A robot's turret ends its swing against a 30 mm upright pin, and this part guides the pin and limits how far it gives way. The pin stands in a shoe 39.9 mm wide and 24 mm high, with round ends centred ±3.5° about the turning axis. The shoe slides on the base's flat top at a radius of 266 mm and must move 11° each way, without lifting. The base has M12 threads 262 mm behind the axis and 12 mm pins 243 mm behind it, 98 and 101 mm to either side. One pin is round and stands 15 mm out of the base; the other is a diamond pin that stands 15.5 mm out and leaves the block free from side to side. The turret pushes with 18.4 kN, 76 mm above the base. Its lower parts sweep out to radius 186, and its horn passes over at 58 mm. Yearly need: 300, for a hosed-down area.

The shoe needs a curved track, solid ends and a roof, and all three can be milled into one block of C45, 62 × 228 × 32 mm.

From below, a 40 mm slot, 24.2 mm deep, takes the shoe. Its ends are centred at ±14.5°, which leaves the shoe 11° each way. Above it a 31 mm slot lets the pin through, and the 7.8 mm of steel beside that slot keeps the shoe down. At the end of travel the pin still has almost 0.5 mm of room, so the shoe takes the blow and not the pin.

Of the two locating pins only the round one acts along the push. If the screws slipped, it would carry 18,400 / 113 = 163 MPa in shear, which a plain steel pin stands. Screw heads included, the block is 44 mm high and clears the horn by 14 mm.

In the hosed-down area, a track without an outlet would be a trough 32 mm deep, where water stands round the shoe until rust jams it. So two drain grooves in the underside, 6 mm wide and 4 mm deep, lead from the track to the rear face, 80 mm to either side of the middle: one for the water on each side of the shoe. Paint outside and grease in the track then keep off the rust.

The model, in build123d:

```python
"""Stop rail. The origin lies on the turning axis, 178 mm below the base's flat top; the rail lies behind it, towards -x."""

from dataclasses import dataclass
from functools import cache
from math import atan2, copysign, cos, degrees, pi, radians, sin, tan
from build123d import *

PITCH = {3: 0.5, 4: 0.7, 5: 0.8, 6: 1, 8: 1.25, 10: 1.5, 12: 1.75, 16: 2, 20: 2.5}  # ISO 261
CLEARANCE = {3: 3.4, 4: 4.5, 5: 5.5, 6: 6.6, 8: 9, 10: 11, 12: 13.5, 16: 17.5, 20: 22}  # ISO 273
CAP_HEAD = {3: (5.5, 2.5), 4: (7, 3), 5: (8.5, 4), 6: (10, 5), 8: (13, 6), 10: (16, 8), 12: (18, 10), 16: (24, 14), 20: (30, 17)}  # ISO 4762: head, key
PLAY = 0.04  # a spigot is this much under its bore
SNUG = 0.01  # a journal is this much over its size, and a seat for a bearing or key this much under
CUT = Mode.SUBTRACT
ALONG = {"X": Vector(1, 0, 0), "Y": Vector(0, 1, 0), "Z": Vector(0, 0, 1)}
CENTRE = (0, 0)


def plane(axis, level):
    """The sketch plane square to an axis. Its coordinates are y, z for X; x, z for Y; x, y for Z."""
    return {"X": Plane.YZ.offset(level), "Y": Plane.XZ.offset(-level), "Z": Plane.XY.offset(level)}[axis]


def spot(axis, at, level):
    return plane(axis, level).from_local_coords((*at, 0))


def polar(radius, angle, at=CENTRE):
    return at[0] + radius * cos(radians(angle)), at[1] + radius * sin(radians(angle))


def circle_of(count, diameter, start=0, at=CENTRE):
    return [polar(diameter / 2, start + 360 * k / count, at) for k in range(count)]


def stand(axis, at, level, way=1, turn=0):
    """The place of a round part: its z along the axis (way -1: against it), its x at the angle turn."""
    return Location(Plane(spot(axis, at, level), spot(axis, polar(1, turn), 0), ALONG[axis] * way))


def oblong(u0, u1, v0, v1, radius=0):
    return [(u0, v0, radius), (u1, v0, radius), (u1, v1, radius), (u0, v1, radius)]


def outline(corners, inset=0):
    """A sketch through corners (u, v) or (u, v, radius), anticlockwise; inset moves all its sides inward."""
    points, runs = [Vector(*c[:2]) for c in corners], []
    for k, (corner, point) in enumerate(zip(corners, points)):
        come, go = (point - points[k - 1]).normalized(), (points[(k + 1) % len(points)] - point).normalized()
        bend = atan2(come.cross(go).Z, come.dot(go))
        inward = ALONG["Z"].cross(come + go).normalized()
        point += inward * (inset / cos(bend / 2))
        if len(corner) > 2 and corner[2]:
            radius = copysign(corner[2], bend) - inset
            leg = radius * tan(bend / 2)
            runs.append([point - come * leg, point + inward * (radius / cos(bend / 2) - radius), point + go * leg])
        else:
            runs.append([point])
    return joined(runs)


def joined(runs):
    edges = []
    for run, after in zip(runs, runs[1:] + runs[:1]):
        if len(run) == 3:
            edges.append(Edge.make_three_point_arc(*run))
        if (after[0] - run[-1]).length > 1e-6:
            edges.append(Edge.make_line(run[-1], after[0]))
    return Face(Wire(edges))


def disc(diameter, at=CENTRE):
    return Face(Wire.make_circle(diameter / 2, Plane((*at, 0))))


def prism(sketches, axis, start, end, mode=Mode.ADD):
    """Extrudes one sketch or several between two levels."""
    sketches = sketches if isinstance(sketches, list) else [sketches]
    extrude([plane(axis, start) * sketch for sketch in sketches], abs(end - start), ALONG[axis] * copysign(1, end - start), mode=mode)


def turned(profile, axis="Z", spots=(CENTRE,), mode=Mode.ADD):
    """Revolves corners (radius, level) or (radius, level, fillet) about the axis, at each spot."""
    half = Plane.XZ * outline(profile)
    add([stand(axis, at, 0, turn=90) * Solid.revolve(half, 360, Axis.Z) for at in spots], mode=mode)


def sleeve(bore, outside, start, end, edge=0):
    """The profile of a ring, or of a rod if bore is 0, with chamfers of that size."""
    a, b, (start, end) = bore / 2, outside / 2, sorted((start, end))
    rim = [(b - edge, start), (b, start + edge), (b, end - edge), (b - edge, end)] if edge else [(b, start), (b, end)]
    return rim + ([(a + edge, end), (a, end - edge), (a, start + edge), (a + edge, start)] if a and edge else [(a, end), (a, start)])


@dataclass
class Holes:
    """A pattern of holes: drilled, reamed, flat (a counterbore), tapped (through) or blind (tapped, and drilled two pitches deeper)."""
    axis: str
    spots: list
    d: float
    mouth: float
    floor: float
    kind: str = "drilled"
    fine: float = 0

    @property
    def pitch(self):
        return self.fine or PITCH[self.d]

    @property
    def core(self):
        return round(self.d - self.pitch + 0.01, 1)

    @property
    def bottom(self):
        return self.floor + (copysign(2 * self.pitch, self.floor - self.mouth) if self.kind == "blind" else 0)

    @property
    def threads(self):
        return [{"male": False, "d": self.d, "pitch": self.pitch, "from": spot(self.axis, at, self.mouth), "to": spot(self.axis, at, self.floor)} for at in self.spots]

    def cut(self):
        run_out = [(self.core / 2, self.floor), (self.core / 2, self.bottom)] if self.kind == "blind" else []
        turned([(0, self.mouth), (self.d / 2, self.mouth), (self.d / 2, self.floor), *run_out, (0, self.bottom)], self.axis, self.spots, CUT)


@dataclass
class Bolts:
    """A pattern of ISO 4762 screws: their heads bear at the level seat, and the tapped piece begins at the level face."""
    name: str
    d: int
    length: int
    axis: str
    seat: float
    face: float
    spots: list

    @property
    def way(self):
        return copysign(1, self.face - self.seat)

    @property
    def copies(self):
        return copies(self.name, len(self.spots))

    def clear(self, mouth=None, floor=None):
        return Holes(self.axis, self.spots, CLEARANCE[self.d], self.seat if mouth is None else mouth, self.face if floor is None else floor)

    def sunk(self, mouth, d=None):
        return Holes(self.axis, self.spots, d or CAP_HEAD[self.d][0] + 1, mouth, self.seat, "flat")

    def faced(self):
        """Clearance holes through a cast flange, spot-faced 1 deep."""
        return self.sunk(self.seat - self.way * 1.5), self.clear()

    def tapped(self, through=None):
        if through is not None:
            return Holes(self.axis, self.spots, self.d, self.face, through, "tapped")
        return Holes(self.axis, self.spots, self.d, self.face, self.seat + self.way * (self.length + 2 * PITCH[self.d]), "blind")

    def placed(self, link):
        return [link * stand(self.axis, at, self.seat, -self.way) * make_cap_screw(self.d, self.length) for at in self.spots]


@dataclass
class Dowels:
    """Pins across the joint face at that level, half their length in each piece. The last is a diamond pin, its head that way along the axis:
    it only clocks the joint, about an ISO 2338 pin or, if it stands alone, about the joint's pilot."""
    name: str
    d: int
    length: int
    axis: str
    face: float
    spots: list
    head: int
    pilot: tuple = CENTRE

    @property
    def round_spots(self):
        return self.spots[:-1]

    @property
    def diamond_length(self):
        """The floors of its two holes shut it in, with 0.5 of room at each end."""
        return self.length + 1

    @property
    def diamond_name(self):
        return self.name.replace("dowel", "diamond pin") if self.round_spots else self.name

    @property
    def copies(self):
        return copies(self.name, len(self.round_spots)) + copies(self.diamond_name, 1)

    def holes(self, way, mouth=None):
        return Holes(self.axis, self.spots, self.d, self.face if mouth is None else mouth, self.face + way * (self.length / 2 + 1), "reamed")

    def placed(self, link):
        return [link * stand(self.axis, at, self.face - self.length / 2) * make_ring(0, self.d, self.length, self.d / 10) for at in self.round_spots]

    def diamond(self, link):
        (u0, v0), (u, v) = [self.pilot, *self.spots][-2:]
        return link * stand(self.axis, (u, v), self.face, self.head, degrees(atan2(v - v0, u - u0))) * make_diamond_pin(self.d, self.diamond_length)


def machine(*features):
    for feature in features:
        feature.cut()


def copies(name, count):
    return [f"{name}-{k + 1}" for k in range(count)]


BASE_H = 178
BASE_REAR = -292
STOP_X, STOP_PIN_D, STOP_TRAVEL, STOP_RAIL_H = -266, 30, 11, 32  # the pin gives way along an arc, so that the turret reaches 180 degrees both ways
SHOE_W, SHOE_H, SHOE_ARC = 40, 24, 3.5
STOP_RAIL = oblong(BASE_REAR, STOP_X + 36, -114, 114, 6)
STOP_SCREWS = Bolts("Stop rail bolt", 12, 50, "Z", BASE_H + STOP_RAIL_H, BASE_H, [(STOP_X + 4, y) for y in (-98, 98)])
STOP_DOWELS = Dowels("Stop rail dowel", 12, 30, "Z", BASE_H, [(STOP_X + 23, y) for y in (-101, 101)], 1)


def stop_slot(width, half_angle):
    """A slot bent about the turret's turning axis, with round ends."""
    ends = [(polar(-STOP_X, 180 + side * half_angle), 90 + side * (90 + half_angle)) for side in (1, -1)]
    caps = [[Vector(*polar(width / 2, start + a, at)) for a in (0, 90, 180)] for at, start in ends]
    return joined([caps[0], [caps[0][2], Vector(STOP_X + width / 2, 0), caps[1][0]], caps[1], [caps[1][2], Vector(STOP_X - width / 2, 0), caps[0][0]]])


SHOE_TRACK = (SHOE_W, SHOE_ARC + STOP_TRAVEL)
PIN_TRACK = (STOP_PIN_D + 1, STOP_TRAVEL)
DRAIN_GROOVES, DRAIN_GROOVE_H = [oblong(BASE_REAR - 1, STOP_X, y - 3, y + 3) for y in (-80, 80)], 4  # from the shoe's track to the rear face, one on each side of the shoe


def stepped(steps, bore=0, edge=0.5):
    """The profile of a shaft: its start, then (diameter, up to) for each step, with chamfered ends."""
    levels = [steps[0], *(level for _, level in steps[1:])]
    side = [(d / 2, z) for (d, end), start in zip(steps[1:], levels) for z in (start, end)]
    (r0, z0), (r1, z1) = side[0], side[-1]
    return [(bore / 2, z0), (r0 - edge, z0), (r0, z0 + edge), *side[1:-1], (r1, z1 - edge), (r1 - edge, z1), (bore / 2, z1)]


def ring_with_holes(profile, *holes, axis="Z"):
    with BuildPart() as ring:
        turned(profile, axis)
        machine(*holes)
    return ring.part


@cache
def make_ring(bore, outside, length, edge=0):
    return ring_with_holes(sleeve(bore, outside, 0, length, edge))


def hexagon(across):
    return outline(circle_of(6, across / cos(pi / 6)))


@cache
def make_cap_screw(d, length):
    head, key = CAP_HEAD[d]
    with BuildPart() as screw:
        turned(stepped([-length, (d, 0), (head, d)], edge=min(0.1 * d, 0.6)))
        prism(hexagon(key), "Z", 0.45 * d, d, CUT)
    return screw.part


@cache
def make_diamond_pin(d, length):
    """A round p6 shank below z = 0, and a head that bears on two lands, so that its hole may lie 0.1 off along x"""
    land, flank = d / 10, 0.35 * d
    head = outline([(flank, 0), (land, d / 2), (-land, d / 2), (-flank, 0), (-land, -d / 2), (land, -d / 2)])
    with BuildPart() as pin:
        turned(stepped([-length / 2, (d + 2 * SNUG, 0), (d - PLAY, length / 2)], edge=d / 10))
        prism(disc(2 * d) - head, "Z", 0, length / 2, CUT)
    return pin.part


with BuildPart() as rail:
    prism(outline(STOP_RAIL), "Z", BASE_H, BASE_H + STOP_RAIL_H)
    prism(stop_slot(*SHOE_TRACK), "Z", BASE_H, BASE_H + SHOE_H + 0.2, CUT)
    prism(stop_slot(*PIN_TRACK), "Z", BASE_H, BASE_H + STOP_RAIL_H, CUT)
    prism([outline(groove) for groove in DRAIN_GROOVES], "Z", BASE_H, BASE_H + DRAIN_GROOVE_H, CUT)
    machine(STOP_SCREWS.clear(), STOP_DOWELS.holes(1))

result = rail.part
```
